Magnifying glasses slide down when the wearer bends over work. This grip on the right side arm (seen from the front) has to stop that, against skin and hair. Datum: the arm's hinge axis; y back, x outward, z up from the level of the arm's lowest point.

- The arm is PA6, 3.6 mm thick. Its middle lies at about x −0.3 at y 60, x −10.7 at y 91.5 and x −19.4 at y 111.
- Its edges are at z 17 and 24 at y 60, and z 2 and 13.5 at y 99.5.
- Between y 60 and 111 it has four through windows, each about 10 mm long and 2 to 7 mm high, with 3.4 mm ribs between them.
- A shallow scoop of R5 is sunk into the arm's inner face at each end of this stretch.
- Wiping, or a pull of 5 N, must not peel the grip off.
- 30,000 a year.

Glue would be one more step at the bench, and wiping attacks its edge. I mould the grip in TPE straight over the finished arm.

The rubber flows through the four windows and joins both faces, so it is locked in even where it doesn't bond. Only its front 6 mm, ahead of the first window at y 63, and its last 2 mm, behind the fourth one's end at y 111, have nothing but the bond to hold them down, so the TPE must be a grade made to bond to PA6. It is 5.4 mm thick over most of its length, which leaves about 0.9 mm standing out on each side of the arm. It laps 0.5 mm over the windows' edges. At both ends it thins and, on the inner face, runs into the scoops, where it keeps some thickness instead of ending in a feather that a cloth could lift.

Its outline follows the arm's downward bend, and is highest, about 8 mm, near y 100. The face toward the head carries staggered rows of dimples, 1.8 mm apart in height and 2 mm along the arm. They are only 0.2 mm deep, so they wipe clean.

The part in build123d (millimetres):

```python
"""Right pad."""

import math
from bisect import bisect
from functools import cache
from itertools import accumulate
from build123d import *

UP = (Align.CENTER, Align.CENTER, Align.MIN)
FRONT_ROWS = [
    (0, 0, 0, 5, 38.1, 37.3, 23.3, 18.5, 0, 0.2, 0),
    (7.8, 0.5, 5, 5.2, 38.7, 37.5, 23.3, 18.5, 0, 0.2, 0),
    (15.6, 2.2, 10, 5.2, 40.2, 38.8, 23.3, 18.5, 0, 0.2, 0),
    (30.9, 6.4, 20, 5.4, 42.6, 40.8, 23.3, 18.5, 0, 0.2, 0.3),
    (45.2, 13.1, 30, 5.4, 42.6, 40.6, 23.3, 18, 0, 0.2, 0.6),
    (58.1, 22.2, 40, 5.8, 40.9, 38.2, 22.4, 17.7, 0, 0.2, 1.2),
    (66.2, 29.2, 48, 6.4, 39.1, 35.6, 21.4, 17.4, 0, 0.2, 1.8),
    (68.6, 32.3, 58, 6.2, 38.2, 34.8, 21.4, 17.7, 0.3, 1.2, 2),
    (71.5, 41.3, 76, 5.6, 36.7, 33.5, 22.8, 19.1, 0.7, 2.6, 1.6),
    (73.9, 50.5, 90, 6, 35.4, 32.5, 24.8, 20, 1.2, 3.8, 0.8)]
EDGE_R = 0.8
HINGE_Y = 46.5
SEAM_GAP = 0.3
TEMPLE_ROWS = [
    (-3, 3.2, 5.8, 36.3, 33.2, 25.3, 19.8, 1.2, 3.6),
    (4, 5, 6, 35.4, 32.5, 24.8, 20, 1.2, 3.8),
    (14.5, 5.9, 5, 33.6, 31.3, 23.8, 20.4, 0.8, 2.8),
    (26.5, 6, 4.6, 31.5, 29.6, 22.4, 19.8, 0.5, 2.4),
    (39, 5.1, 4.2, 28.9, 27.2, 20.7, 18.3, 0.3, 2),
    (45, 4.2, 4, 27.6, 26.2, 19.4, 17.2, 0.2, 1.6),
    (49.5, 3.4, 3.8, 26.5, 25.3, 20.4, 18.7, 0.2, 1.4),
    (60.5, 1.4, 3.7, 24.1, 23, 18.3, 17, 0.1, 1.2),
    (71, -1.4, 3.6, 21.6, 20.6, 15.6, 14.4, 0, 1.2),
    (82, -5.1, 3.6, 19, 18, 11.9, 10.7, 0, 1.2),
    (91.5, -9, 3.6, 16.2, 15.3, 7.4, 6.2, 0, 1.2),
    (99.5, -12.3, 3.6, 13.5, 12.5, 3.3, 2.1, 0, 1.2),
    (107, -15.8, 3.6, 10.7, 9.7, 1.5, 0.3, 0, 1.2),
    (114, -19.1, 3.5, 8, 7, 1.2, 0, 0, 1.2),
    (118.5, -21.6, 3.3, 5.6, 4.9, 1.6, 0.6, 0, 1.1),
    (120.5, -22.9, 2.6, 3.9, 3.3, 2.2, 1.7, 0, 0.8)]
KNUCKLE_R = 2
KNUCKLE_TOP = 34.6
GATE_FLAT = 0.3  # flat across the knuckles' noses, so that the gate's vestige clears the front
FORK_Z = 27
FORK_GAP = 2.6
FORK_LUG = 2
HINGE_SCREW_D = 1.6
HINGE_PILOT = 1.3
HINGE_HOLE_L = 8.6
PAD_ROWS = [(57.5, 0.3, 4.2, 18.9, 20.2), (60, -0.2, 5.4, 18.3, 21.4), (71, -3.1, 5.4, 15.6, 19.6), (82, -6.8, 5.4, 12.2, 17.3), (91.5, -10.7, 5.4, 7.8, 14.6),
            (99.5, -14, 5.4, 3.7, 11.9), (106, -17, 5.4, 1.9, 9.3), (111, -19.4, 5.4, 1.7, 7.3), (113, -20.4, 4.6, 2.9, 5.6)]
SCOOPS, SCOOP_R = [(-6.3, 56.6, 19.9), (-26.1, 110.7, 4.3)], 5
DIMPLE_PITCH, DIMPLE_R, DIMPLE_DEEP = 1.8, 0.6, 0.2
PAD_WINDOWS, PAD_KEY = 4, 0.5  # key: how far the pad laps over its windows
SEAM = FRONT_ROWS[-1][1] - HINGE_Y


def flow(rows, count):
    """Rows at even steps along smooth curves that pass through the given ones without overshoot."""
    steps = [math.dist(a[:2], b[:2]) for a, b in zip(rows, rows[1:])]
    run = [0, *accumulate(steps)]
    rates = [[(v - u) / h for u, v in zip(a, b)] for a, b, h in zip(rows, rows[1:], steps)]
    slopes = [rates[0], *([2 * p * q / (p + q) if p * q > 0 else 0 for p, q in zip(a, b)] for a, b in zip(rates, rates[1:])), rates[-1]]
    for i in range(count):
        s = run[-1] * i / (count - 1)
        k = min(bisect(run, s), len(steps)) - 1
        h, t = steps[k], (s - run[k]) / steps[k]
        yield [a + (b - a) * t * t * (3 - 2 * t) + h * t * (1 - t) * (p * (1 - t) - q * t) for a, b, p, q in zip(rows[k], rows[k + 1], slopes[k], slopes[k + 1])]


def section(x, y, heading, corners, radius=EDGE_R):
    """An upright section with rounded corners, each given as (inward from x, y; height)."""
    inward = Vector(0, 1).rotate(Axis.Z, heading)
    points = [Vector(x, y, z) + inward * u for u, z in corners]
    toward = lambda a, b: a + (b - a) * min(radius / (b - a).length, 0.4)
    bends = [Edge.make_bezier(toward(b, a), b, toward(b, c)) for a, b, c in zip(points[-1:] + points, points, points[1:] + points)]
    return Face(Wire([edge for a, b in zip(bends, bends[1:] + bends) for edge in (a, Edge.make_line(a @ 1, b @ 0))]))


def facets(width, ridge, crease, knee, low, lean, bevel, tuck=0):
    """Corners of the temple's section, as section() takes them."""
    return [(width, ridge), (0, crease), (lean, knee), (bevel, low), (width - tuck, low)]


@cache
def make_right_temple():
    with BuildPart() as temple:
        loft([section(x, y, 90, facets(*rest)) for y, x, *rest in flow(TEMPLE_ROWS, 52)])
        with BuildSketch(Plane.YZ):  # windows that key the pad, with ribs between them
            stations = list(flow(PAD_ROWS[1:-1], 4 * PAD_WINDOWS + 1))
            for k in range(PAD_WINDOWS):
                rows = stations[4 * k + 1:4 * k + 5]
                Polygon(*[(y, low + PAD_KEY) for y, *_, low, _ in rows], *[(y, top - PAD_KEY) for y, *_, top in rows[::-1]], align=None)
        extrude(amount=40, both=True, mode=Mode.SUBTRACT)
        with Locations(SCOOPS):  # a scoop at each end of the pad
            Sphere(SCOOP_R, rotation=(0, 0, 180), mode=Mode.SUBTRACT)
        with BuildPart(mode=Mode.SUBTRACT):  # all but the fork is cut away before the seam
            with Locations((0, SEAM + SEAM_GAP)):
                Box(20, 20, 100, align=(Align.CENTER, Align.MAX, Align.CENTER))
            for low, top in ((FORK_Z - FORK_LUG, FORK_Z), (FORK_Z + FORK_GAP, KNUCKLE_TOP)):
                with BuildSketch(Plane.XY.offset(low)):
                    Circle(KNUCKLE_R)
                    with Locations((KNUCKLE_R, 0)):
                        Rectangle(3 * KNUCKLE_R, 2 * SEAM, align=(Align.MAX, Align.MIN))
                    with Locations((0, -KNUCKLE_R)):
                        Rectangle(2 * KNUCKLE_R, 2 * GATE_FLAT, mode=Mode.SUBTRACT)
                extrude(amount=top - low, mode=Mode.SUBTRACT)
        with Locations((0, 0, FORK_Z - FORK_LUG)):
            Cylinder(HINGE_SCREW_D / 2 + 0.05, FORK_LUG, align=UP, mode=Mode.SUBTRACT)
            Cylinder(HINGE_PILOT / 2, HINGE_HOLE_L, align=UP, mode=Mode.SUBTRACT)
    return temple.part


@cache
def pad_body():
    """The right pad's outer form, with the dimples of its grip."""
    rows = list(flow(PAD_ROWS, round((PAD_ROWS[-1][0] - PAD_ROWS[0][0]) / DIMPLE_PITCH)))
    with BuildPart() as pad:
        loft([section(x, y, 90, [(t / 2, top), (-t / 2, top), (-t / 2, low), (t / 2, low)], 0.7) for y, x, t, low, top in rows])
        with Locations([(x - t / 2 - DIMPLE_R + DIMPLE_DEEP, y, z) for i, (y, x, t, low, top) in enumerate(rows[2:-2]) for k in range(-2, 3)
                        if low + 1.15 < (z := (low + top) / 2 + (k + i % 2 / 2) * DIMPLE_PITCH) < top - 1.15]):
            Sphere(DIMPLE_R, rotation=(0, 0, 180), mode=Mode.SUBTRACT)
    return pad.part


@cache
def make_right_pad():
    with BuildPart() as pad:
        add(pad_body())
        add(make_right_temple(), mode=Mode.SUBTRACT)
    return pad.part


result = make_right_pad()
```
